At the front of a small quadcopter, two sloping guards and a canopy need a common support on the main plate. Sizes in mm from the plate's centre and underside: x right, y forward, z up.

- The plate is 2.5 thick; M2 screws come up through it at (±10.3, 34.3).
- Each guard's top face starts at x ±0.5, z 31.9 and falls outward at 28°. Guards are 3.5 thick, with their inner edge 8.5 down the slope and an M2 screw hole 11.5 down it, at y 35.
- The canopy's tongue, 10 wide, meets the support at y 38 from z 18.5 to 26.5. It is screwed from behind on x 0, z 22.5; the battery starts at y 28.
- A camera cradle's tail, 8 wide and up to z 9.3, floats about 1 mm through the middle.
- A hard landing presses 7 N down at each guard; the canopy pulls 3 N.
- Make 500 a year without costly tooling.

The cradle's tail has to pass through the middle, which makes this an arch. Its window is 11 mm wide and reaches z 16, so the 8 mm tail has 1.5 mm on each side for its 1 mm of float.

At 500 a year I print it in PETG, whose stiffness keeps the guards in place. The arch is 27 mm wide and 7.5 mm deep. Its shoulders follow the guards' 28° undersides, and a crown rises between their inner edges with 0.2 mm of room.

Thread-forming M2 screws cut into 1.6 mm pilots, 6.5 mm deep from below and equally deep under each guard, so no inserts are needed. The canopy's screw enters from the rear. Its head sinks into a 4.4 mm counterbore, 2.4 mm deep, which keeps it away from the battery and leaves 5.1 mm of plastic under the head.

CAD program (CadQuery, mm):

```python
"""Front arch."""

import math
import cadquery as cq

M2_CLEAR = 2.2
M2_PILOT = 1.6
HEAD_ROOM = 4.4
ARCH_X, ARCH_Y = 10.3, 34.3
PLATE_T = 2.5
GUARD_T = 3.5
SLOPE = 28
RIDGE_X = 0.5
RIDGE_Z = 31.9
TAB_U = 8.5
GUARD_FRONT_HOLE = (11.5, 35)
GUARD_PILOT_DEPTH, SEAT_PILOT_DEPTH = 10, 6.5
FIT = 0.2
ARCH_SPAN, ARCH_HALF, ARCH_WINDOW_X, ARCH_WINDOW_Z = (30.5, 38), 13.5, 5.5, 16
TONGUE_Z = (18.5, 26.5)
TONGUE_SEAT = 2.4
CANOPY_SCREW = (0, ARCH_SPAN[0], sum(TONGUE_Z) / 2)
SIDES = (1, -1)


def to_port(corners):
    return [(-x, y) for x, y in reversed(corners)]


def both(corners):
    return [*corners, *to_port(corners)]


def slope(side=1):
    """The top face of a guard, with its origin on the ridge."""
    return cq.Location((side * RIDGE_X, 0, RIDGE_Z), (0, 1, 0), side * SLOPE)


def on_slope(u, w):
    """(x, z) of the place u down the starboard guard and w above its top face."""
    x, _, z = (slope() * cq.Location((u, 0, w))).toTuple()[0]
    return x, z


def under_guard(x):
    return RIDGE_Z - GUARD_T / math.cos(math.radians(SLOPE)) - (x - RIDGE_X) * math.tan(math.radians(SLOPE))


def guard_pilot(hole, side):
    return (
        cq.Workplane(cq.Plane(slope(side)))
        .moveTo(side * hole[0], hole[1])
        .circle(M2_PILOT / 2)
        .extrude(-GUARD_PILOT_DEPTH)
    )


crown = [on_slope(TAB_U - FIT, -GUARD_T), on_slope(TAB_U - FIT, -FIT)]
arch = (
    cq.Workplane("XZ", origin=(0, ARCH_SPAN[1], 0))
    .polyline(both([
        (ARCH_WINDOW_X, ARCH_WINDOW_Z),
        (ARCH_WINDOW_X, PLATE_T),
        (ARCH_HALF, PLATE_T),
        (ARCH_HALF, under_guard(ARCH_HALF)),
        *crown,
    ]))
    .close()
    .extrude(ARCH_SPAN[1] - ARCH_SPAN[0])
)

# upper corners of the window
arch = (
    arch.edges("|Y")
    .edges(cq.selectors.BoxSelector(
        (-ARCH_WINDOW_X - 0.5, ARCH_SPAN[0], ARCH_WINDOW_Z - 0.5),
        (ARCH_WINDOW_X + 0.5, ARCH_SPAN[1], ARCH_WINDOW_Z + 0.5),
    ))
    .fillet(1)
)

for side in SIDES:
    arch = arch.cut(guard_pilot(GUARD_FRONT_HOLE, side))

seat_pilots = (
    cq.Workplane("XY", origin=(0, 0, PLATE_T))
    .pushPoints(both([(ARCH_X, ARCH_Y)]))
    .circle(M2_PILOT / 2)
    .extrude(SEAT_PILOT_DEPTH)
)
arch = arch.cut(seat_pilots)

arch = (
    arch.copyWorkplane(cq.Workplane("XZ", origin=CANOPY_SCREW))
    .cboreHole(M2_CLEAR, HEAD_ROOM, TONGUE_SEAT)
)

result = arch
```
